- Fills the opening in a robot's shoulder round the turning arm, and keeps the arm's outer bearing in its block.
- Datum: the block's outer face, on the arm's axis; distances run outward.
- Block: 48 mm wide, with M3 threads 19 mm fore and aft of the axis. The bearing's outer ring is 28 mm across and sits flush with the face.
- Torso shell: 3 mm wall, rounded, cut flat at 6 mm. The oval cut is about 114 high and 106 wide over its skin.
- Arm shaft: 12 mm diameter, in a sleeve of up to 18 mm that turns with it and starts at the bearing.
- Arm hub: a turning flange of 54 mm diameter, its back at 5 mm.
- A felt ring, 62 to 74 mm across, needs a flat seat at 6 mm.
- Load: knocks only; the block itself takes the arm's thrust.
- Same part left and right, 200 a year.

The cap is 6 mm thick, so its face lies flush with the shell's cut. Its rim follows the inside of the shoulder with 1.5 mm of play, because the shell and the block are located separately. That freely curved rim is why it is printed, in ABS, then filled and painted like the shell. It is symmetrical fore and aft and so fits both shoulders.

A 24 mm hole passes the shaft in its sleeve, with 3 mm round it, and leaves a 2 mm lip over the bearing's 28 mm ring. That is enough to retain it, since the block takes the arm's thrust.

A recess of 58 mm diameter and 2 mm depth takes the hub's flange, with 2 mm round it and 1 mm behind. Two countersunk M3 holes sit in the recess's floor, so no screw head meets the turning flange. Outside the recess the face stays flat for the felt.

The model, in build123d:

```python
"""Shoulder cap. Closes the torso's shoulder and keeps the outer bearing in."""

import math
from bisect import bisect
from functools import cache
from itertools import accumulate
from build123d import *

TORSO = ((885, 118, -95, 94, 0, 2.6, 2.6), (915, 117, -95, 97, 0, 2.6, 2.6), (955, 117, -96, 104, 0, 2.6, 2.6),
         (1020, 119, -98, 110, 0, 2.6, 2.6), (1085, 123, -102, 111, 0, 2.6, 2.6), (1125, 127, -104, 109, 0, 2.6, 2.6),
         (1150, 137, -105, 105, 0, 2.5, 2.5), (1166, 156, -104, 104, 0, 2.3, 2.3), (1190, 176, -102, 102, 0, 2.1, 2.1),
         (1225, 185, -94, 94, 0, 2, 2), (1258, 177, -81, 81, 0, 2, 2), (1279, 156, -69, 69, 0, 2, 2), (1290, 128, -62, 62, 0, 2, 2),
         (1300, 92, -55, 55, 0, 2, 2), (1307, 63, -50, 50, 0, 2, 2), (1314, 49, -47, 47, 0, 2, 2), (1324, 45, -45, 45, 0, 2, 2),
         (1338, 44, -44, 44, 0, 2, 2))
WALL = 3
WIDE_SEAM = 1.5
TORSO_HALF = 155
PARTING_SHIFT = 18  # gives the torso's flat flanks their draft at the seam
BACK_Y = 98.5
CHEST_AT, CHEST_TILT = (0, -92, 1188), 11
HATCH_Z = 1055
RIB_D = 24
SHOULDER_Z = 1225
BLOCK_AT = 125
BLOCK_L = 24
CAP_SCREWS = 19
HUB_FLANGE = (54, 4)
CAP_AT = BLOCK_AT + BLOCK_L
METRIC = {3: (0.5, 3.4), 4: (0.7, 4.5), 5: (0.8, 5.5), 6: (1, 6.6), 8: (1.25, 9), 10: (1.5, 10.5)}
DOWN = (Align.CENTER, Align.CENTER, Align.MAX)


def both(*spots):
    """Each place, and its mirror image across x = 0; on the cap, x runs fore and aft."""
    return [(side * x, y) for x, y in spots for side in (1, -1)]


def polar(radius, angle):
    return radius * math.cos(math.radians(angle)), radius * math.sin(math.radians(angle))


def top(z):
    return Plane.XY.offset(z)


def on(plane, spots=((0, 0),), z=0):
    """Places on a plane."""
    return [plane.location * Pos(x, y, z) for x, y in spots]


def holes(plane, spots, d, depth):
    with Locations(on(plane, spots)):
        Cylinder(d / 2, depth, align=DOWN, mode=Mode.SUBTRACT)


def clear(m):
    return METRIC[m][1]


def box(x, y, z):
    """A block between limits, as a solid."""
    return Solid.make_box(x[1] - x[0], y[1] - y[0], z[1] - z[0], Plane((x[0], y[0], z[0])))


def beyond(plane, depth=0.0):
    """All that lies in front of a plane, from depth behind it."""
    return plane * box((-300, 300), (-400, 400), (-depth, 100))


@cache
def profile(rows):
    """The rows as a smooth function of u, 0 to 1 along the outline: a natural cubic spline through each column."""
    run = [0, *accumulate(math.hypot(b[0] - a[0], max(abs(q - p) for p, q in zip(a[1:4], b[1:4]))) for a, b in zip(rows, rows[1:]))]
    knots = [s / run[-1] for s in run]
    steps = [b - a for a, b in zip(knots, knots[1:])]
    bends = []
    for column in zip(*rows):
        rates = [(b - a) / h for a, b, h in zip(column, column[1:], steps)]
        bend = [0.0] * len(rows)
        for _ in range(40):
            for k in range(1, len(rows) - 1):
                bend[k] = (6 * (rates[k] - rates[k - 1]) - steps[k - 1] * bend[k - 1] - steps[k] * bend[k + 1]) / (2 * (steps[k - 1] + steps[k]))
        bends.append(bend)

    @cache
    def row(u):
        k = min(max(bisect(knots, u) - 1, 0), len(steps) - 1)
        t, h = (u - knots[k]) / steps[k], steps[k]
        return [a * (1 - t) + b * t + h * h / 6 * (m[k] * ((1 - t) ** 3 - 1 + t) + m[k + 1] * (t ** 3 - t))
                for a, b, m in zip(rows[k], rows[k + 1], bends)]
    return row


def spot(rows, u, turn, depth=0.0):
    """The point of a skin at u, turn degrees round from the front toward +x, and depth under its surface."""
    z, half, ahead, behind, mid, full_ahead, full_behind = profile(rows)(u)
    c, s = polar(1, turn)
    n, reach = (full_ahead, mid - ahead) if c > 0 else (full_behind, behind - mid)
    r = (abs(s) ** n + abs(c) ** n) ** (-1 / n)
    point = Vector(half * r * s, mid - reach * r * c, z)
    return point - outward(rows, u, turn) * depth if depth else point


def outward(rows, u, turn):
    """The skin's normal there."""
    across = spot(rows, u, turn + 0.5) - spot(rows, u, turn - 0.5)
    return across.cross(spot(rows, u + 0.001, turn) - spot(rows, u - 0.001, turn)).normalized()


def loop(points):
    return Wire([Edge.make_spline(points, periodic=True, parameters=list(range(len(points) + 1)))])


def levelled(points):
    z = sum(p.Z for p in points) / len(points)
    return [Vector(p.X, p.Y, z) for p in points]


def lofted(loops):
    """A solid through closed loops of points, with level ends."""
    return Solid.make_loft([loop(points) for points in (levelled(loops[0]), *loops[1:-1], levelled(loops[-1]))])


TURNS = [7.5 * i for i in range(48)]


@cache
def skin(rows, depth=0.0, count=24, seam=180):
    """All that lies deeper than depth under a skin."""
    return lofted([[spot(rows, k / (count - 1), seam + turn, depth) for turn in TURNS] for k in range(count)])


def torso_rows(side):
    """The front (-1) or back (1) half's skin; the fuller a row, the further its widest line lies beyond the seam."""
    return tuple((*row[:4], -side * PARTING_SHIFT * (row[5] - 2), *row[5:]) for row in TORSO)


@cache
def torso_form(depth, side=-1):
    """The torso, flattened under the screen or round the hatch."""
    return (skin(torso_rows(side), depth, 48, 90 - 90 * side) - beyond(HATCH_PLANE if side > 0 else CHEST, depth)).solid()


def leaning(origin, tilt):
    """A plane that looks forward and tilt degrees up."""
    ahead, up = polar(1, tilt)
    return Plane(origin, x_dir=(1, 0, 0), z_dir=(0, -ahead, up))


CHEST = leaning(CHEST_AT, CHEST_TILT)
HATCH_PLANE = Plane((0, BACK_Y, HATCH_Z), x_dir=(-1, 0, 0), z_dir=(0, 1, 0))


def axis_plane(z, side):
    """The frame of a wheel's or shoulder's axis at height z: its z runs outward, its y up."""
    return Plane((0, 0, z), x_dir=(0, side, 0), z_dir=(side, 0, 0))


thick, land = TORSO_HALF - CAP_AT, 1
local = axis_plane(SHOULDER_Z, 1).offset(CAP_AT)
with BuildPart() as cap:
    add((local.to_local_coords(torso_form(WALL + WIDE_SEAM)) & box((-90, 0), (-90, 90), (land, thick))).solid())
    extrude(cap.faces().sort_by(Axis.Z)[0], land)
    mirror(about=Plane.YZ)
    holes(top(thick), [(0, 0)], HUB_FLANGE[0] + 4, 2)
    holes(top(thick), [(0, 0)], RIB_D, thick)
    with Locations(on(top(thick - 2), both((CAP_SCREWS, 0)))):
        CounterSinkHole(clear(3) / 2, 3.4, counter_sink_angle=90)

result = cap.part
```
